The tail of a sand rover runs on two rollers that share one axle. This part holds the axle's bearings and ties the tail together. Distances are from its middle, along the axle, and alike on both sides.

- Foot block: 18 mm bore, 15 mm long, centred.
- A 3 mm plate covers each end of that bore, with a hole of 16.3 mm. The part must not slip out sideways.
- Bearings: two 686-2RS, 6 × 13 × 5 mm, with inner faces at 14.5 mm. Fillets at their shoulders may not exceed 0.15 mm.
- The axle's collar between them is 8 mm thick.
- Each roller begins at 13.5 mm, with a recess 18 mm across and 7 mm deep, and on its floor a boss 8 mm across and 1 mm high that bears on the bearing's inner ring. Together they must hinder sand.
- Loads: 56 N at a roller's outer edge, at 43.5 mm; up to 100 N from the foot block into the plates.
- Two a year.

The part is round throughout and alike at both ends, so it is turned from 6061 bar. After one end is finished, a collet grips the middle while the second bearing seat is bored, which keeps the seats in line.

The middle is 18 mm across and 15 mm long. On either side it steps down to a 16 mm nose that passes through the plate. Inside the 0.3 mm chamfer on its edge, the step leaves a flat ledge of 0.53 mm behind each plate, so the plates shut it in without a screw.

The noses end at 19.5 mm, flush with the bearings, and reach 6 mm into the rollers' recesses with 1 mm of air. That is the sand trap. The seats are 13 mm, with 1.5 mm of wall and 0.05 mm of end play at each bearing. Between them an 11 mm bore clears the axle's collar and still gives the outer rings a shoulder.

A knock at a roller's edge loads the nearer bearing with 56 × 60.5 / 34 = 100 N.

CAD program (CadQuery, mm):

```python
"""Roller housing. Its middle sits in the foot block, shut in between the plates."""

import cadquery as cq

END_PLAY = 0.05
PILOT_PLAY = 0.03
TAIL_T, TAIL_GAP = 3, 15
ROLLER_GAP = 3
ROLLER_X = TAIL_GAP / 2 + TAIL_T + ROLLER_GAP
TAIL_BEARING_D = 13
TAIL_BEARING_W = 5
HOUSING_D = 18
HOUSING_NOSE_D = 16
HOUSING_BORE = 11
LABYRINTH_L = 6
HOUSING_END = ROLLER_X + LABYRINTH_L
TAIL_BEARING_X = HOUSING_END - TAIL_BEARING_W

HOUSING_R, HOUSING_SEAT = (HOUSING_D - PILOT_PLAY) / 2, TAIL_BEARING_X - END_PLAY
HOUSING_OUTSIDE = [(HOUSING_R, 0), (HOUSING_R, TAIL_GAP / 2 - 0.3), (HOUSING_R - 0.3, TAIL_GAP / 2), (HOUSING_NOSE_D / 2, TAIL_GAP / 2),
                   (HOUSING_NOSE_D / 2, HOUSING_END - 0.3), (HOUSING_NOSE_D / 2 - 0.3, HOUSING_END)]
HOUSING_INSIDE = [(HOUSING_BORE / 2, 0), (HOUSING_BORE / 2, HOUSING_SEAT), (TAIL_BEARING_D / 2, HOUSING_SEAT), (TAIL_BEARING_D / 2, HOUSING_END - 0.3),
                  (TAIL_BEARING_D / 2 + 0.3, HOUSING_END)]

housing = (
    cq.Workplane("XZ")
    .polyline(HOUSING_OUTSIDE + HOUSING_INSIDE[::-1])
    .close()
    .revolve(360, (0, 0), (0, 1))
    .mirror("XY", union=True)
)

result = housing
```
